We need a spring that shuts a small two-jaw clip on a fishing-rod tip. It sits round the pivot pin, 1.3 mm in diameter, in a channel 8.2 mm wide inside. The channel's floor is 3.4 mm below the pin's axis, runs 10.4 mm behind it, and is flat for 3.7 mm either side of the middle.

The moving jaw lies above. Its inside face is 4.0 mm from the pin's axis and its tail ends 5.5 mm behind the pin. Shut, the tail rises 16 degrees away from the floor; squeezed, it comes down by 28 degrees.

The spring must give at least 36 N mm about the pin when shut, or a wet 2 mm tip slips round. Fully open, the thumb should need no more than 15 N at the tail's edge, which is 82 N mm. It gets wet and is put away wet. Quantity: 250,000 a year.

The window is 36 N mm shut to 82 open, so the spring should start well wound and gain little over the stroke. I use 0.8 mm stainless 301 wire, 3.8 mm mean diameter, 8.4 turns. At 0.63 N mm per degree, 76 degrees of preload give 48 N mm, and the stroke takes it to 66.

A coil snug on the pin, say 2.3 mm mean, would gain 28 N mm in the stroke instead of 18 and overstress the wire. The price of the loose bore is that the coil cants, which I expect to cost about 9 N mm. Stress is already 1,310 MPa open, before the curvature factor, so the preload can't go up.

The coil is 7.7 mm long, inside the 8.2 mm channel. The short leg works under the tail, the long one on the floor. The long leg is kinked 15 degrees inward, as it would otherwise ride up the channel's corner. It is CNC-coiled, stress-relieved and left bare, since plating can't reach between the turns.

The part in CadQuery (millimetres):

```python
"""Clamp spring, drawn as fitted with the clip shut, so already wound by its 76 degrees of preload.

Coil it with the legs 76 degrees further apart than drawn: 119 degrees between them when free, not 43.
Origin in the middle of the coil, 0.85 mm below the pin's axis; x to the front, y along the pin, z toward the moving jaw.
"""

from math import asin, atan2, ceil, cos, degrees, hypot, pi, radians, sin
import cadquery as cq

PIN_H, JAW_H = 3.4, 4  # from the pin's axis to the inside of the carrier and of the moving jaw
SHUT = 16
PIN_D = 1.3
SPRING_WIRE, SPRING_PITCH = 0.8, 0.82
SPRING_R, SPRING_TURNS = 1.9, 8
SPRING_DROP = SPRING_R - (SPRING_WIRE + PIN_D) / 2  # the coil bears on the pin
SHORT_LEG = 6.4
LONG_LEG, KINK_AT, KINK, KINK_R = 8.7, 0.8, 15, 3  # the long leg is set in toward the middle of the floor


def leg_angle(length, height):
    """Degrees between a leg of the clamp spring and the jaw, at a height from the coil's axis, on which its tip rests."""
    outer = SPRING_R + SPRING_WIRE / 2
    return degrees(asin(height / hypot(length, outer)) - atan2(outer, length))


def rotate_y(x, y, z, angle):
    """A vector turned about the Y axis, in degrees."""
    c, s = cos(radians(angle)), sin(radians(angle))
    return cq.Vector(x * c + z * s, y, z * c - x * s)


SHORT_ANGLE = leg_angle(SHORT_LEG, JAW_H + SPRING_DROP * cos(radians(SHUT))) + SHUT
SPRING_WRAP = 360 * SPRING_TURNS + 180 - SHORT_ANGLE - leg_angle(LONG_LEG, PIN_H - SPRING_DROP)
SPRING_START = [
    rotate_y(*v, SHORT_ANGLE)
    for v in ((-SHORT_LEG, SPRING_WRAP / 360 * SPRING_PITCH / 2, SPRING_R), (1, 0, 0), (0, 0, -1))
]
SPRING_MOVES = [
    ("feed", SHORT_LEG),
    ("bend", SPRING_WRAP, SPRING_R, -SPRING_PITCH),
    ("feed", KINK_AT),
    ("turn", 90),
    ("bend", KINK, KINK_R, 0),
    ("feed", (LONG_LEG - KINK_AT - KINK_R * sin(radians(KINK))) / cos(radians(KINK))),
]


def centre_line(start, moves):
    """Straights, arcs and coils of a formed wire, one turn at most to an edge."""
    at, heading, toward = start
    edges = []
    for move, size, *bend in moves:
        if move == "turn":
            toward = toward * cos(radians(size)) + heading.cross(toward) * sin(radians(size))
        elif move == "feed":
            edges.append(cq.Edge.makeLine(at, at + heading * size))
            at = at + heading * size
        else:
            radius, pitch = bend
            turns, axis = ceil(size / 360), heading.cross(toward)
            step, spans = radians(size / turns), 2 * ceil(size / turns / 45)
            for _ in range(turns):
                angles = [step * k / spans for k in range(spans + 1)]
                points = [
                    at + (heading * sin(a) + toward * (1 - cos(a))) * radius + axis * (pitch * a / (2 * pi))
                    for a in angles
                ]
                ahead = heading * cos(step) + toward * sin(step)
                if pitch:
                    edges.append(cq.Edge.makeSpline(points, tangents=[heading, ahead], scale=False))
                else:
                    edges.append(cq.Edge.makeThreePointArc(*points[:: spans // 2]))
                at, heading, toward = points[-1], ahead, axis.cross(ahead)
    return cq.Wire.assembleEdges(edges)


at, heading, _ = SPRING_START
path = cq.Workplane(obj=centre_line(SPRING_START, SPRING_MOVES))

result = (
    cq.Workplane(cq.Plane(origin=at, normal=heading))
    .circle(SPRING_WIRE / 2)
    .sweep(path, transition="transformed")
)
```
